- Quarter-wave radio blade for 437 MHz that folds by about 90° onto a satellite's side and springs out in orbit.
- Datum: pivot pin, 1.5 mm, bare stainless steel. s runs along the open blade, u toward the side it folds to.
- The pivot leaves 1.8 mm for the blade's thickness. Behind it the bracket's floor is at s -7, and its stop wall at u 2 from s -2 back.
- A 1.5 mm grooved brass peg at s -4.3 is pressed in for the spring and the signal.
- Folded, it lies over a pack whose surface is at u 0 from s 72 on, with a strap 0.4 high. Rests at s 116 and 163 have floors at u -0.8; a tie pulls at s 48.5 with 5 N, and draws the blade into a fixed notch at s 41 to 46, whose floor is at u 0.8. The dispenser's wall is at u -3.1.
- It must press on both rests when tied.
- Spring: 3 to 8 mNm. Vacuum.
- Four a year.

A quarter wave at 437 MHz is 172 mm; the blade reaches 170 mm from its pivot. It has to stop hard on a short tail and bend elastically when tied, so it is cut from 301 spring strip, 1.5 mm thick. Laser cutting gives the whole profile flat, with no forming.

Around the pivot the blade is 4 mm wide, to frame the pin's hole and meet the stop wall. The landing bends it hardest at s 70, where it has narrowed to 1.2 mm: the spring's 8.6 mJ (5.5 mNm over 1.56 rad) make an estimated 380 MPa there, and 90 MPa at the pivot. Hard 301 strip yields above 900 MPa. The tail ends at s -6, 1 mm off the bracket's floor. From s 20 to 70 the inner edge tapers away, and beyond that the blade is 1.2 mm wide. Folded, it then clears the pack by 0.8 mm and the strap by 0.4 mm.

A straight blade would only lie on its rests. This one is cut with a bend of 1.5° at s 84, toward the folding side, so the tie draws it straight and its own spring presses it down. The pivot hole is 1.55 mm to turn freely, the peg's 1.5 mm to grip. But pin and blade are both stainless steel, and bare they can seize in vacuum, whatever their play. The pin is bare, so the blade's pivot hole gets a bonded molybdenum disulphide dry film, 0.01 mm thick at most, which leaves 0.03 mm of play. The peg's hole is masked meanwhile, as it must grip the peg and pass the signal.

The model, in CadQuery:

```python
"""Antenna. A tapered blade of spring strip with its eye at the origin. The tail is its open stop, and its peg takes the spring and the feed's braid."""

import math
import cadquery as cq

PIN_PLAY = 0.05  # before the eye's MoS2 dry film, which takes 0.02 of it at most; the peg's hole stays bare
ANTENNA_L = 170
ANTENNA_T = 1.5
ANTENNA_R = 2
ANTENNA_TAIL = 6
ANTENNA_PEG = 4.3
ANTENNA_EDGE = [(20, 2), (70, -0.8)]
ANTENNA_PIN = 1.5
BOW_AT, BOW_ANGLE, BOW_R = 84, 1.5, 450  # a blade is cut bowed toward the body, and its tie draws it straight


def bow(s):
    """How far the free blade stands inward of straight, at s from its eye."""
    return (s - BOW_AT) * math.tan(math.radians(BOW_ANGLE))


r, inner = ANTENNA_R, ANTENNA_EDGE[1][1]
knees, tips = ([(s, u + bow(s)) for u in (-r, inner)] for s in (BOW_AT, ANTENNA_L))
tail = (-ANTENNA_TAIL, -r)
outline = (
    cq.Sketch()
    .polygon([tail, knees[0], *tips, knees[1], *ANTENNA_EDGE[::-1], (-ANTENNA_TAIL, r), tail])
    .vertices("<X or >X")
    .fillet(0.5)
    .reset()
    .vertices(cq.selectors.BoxSelector((BOW_AT - 1, -r - 1, -1), (BOW_AT + 1, r + 1, 1)))
    .fillet(BOW_R)
    .reset()
    .push([(0, 0)])
    .circle((ANTENNA_PIN + PIN_PLAY) / 2, mode="s")
    .reset()
    .push([(-ANTENNA_PEG, 0)])
    .circle(ANTENNA_PIN / 2, mode="s")
    .reset()
)
blade = cq.Workplane("XY").placeSketch(outline).extrude(ANTENNA_T)

result = blade
```
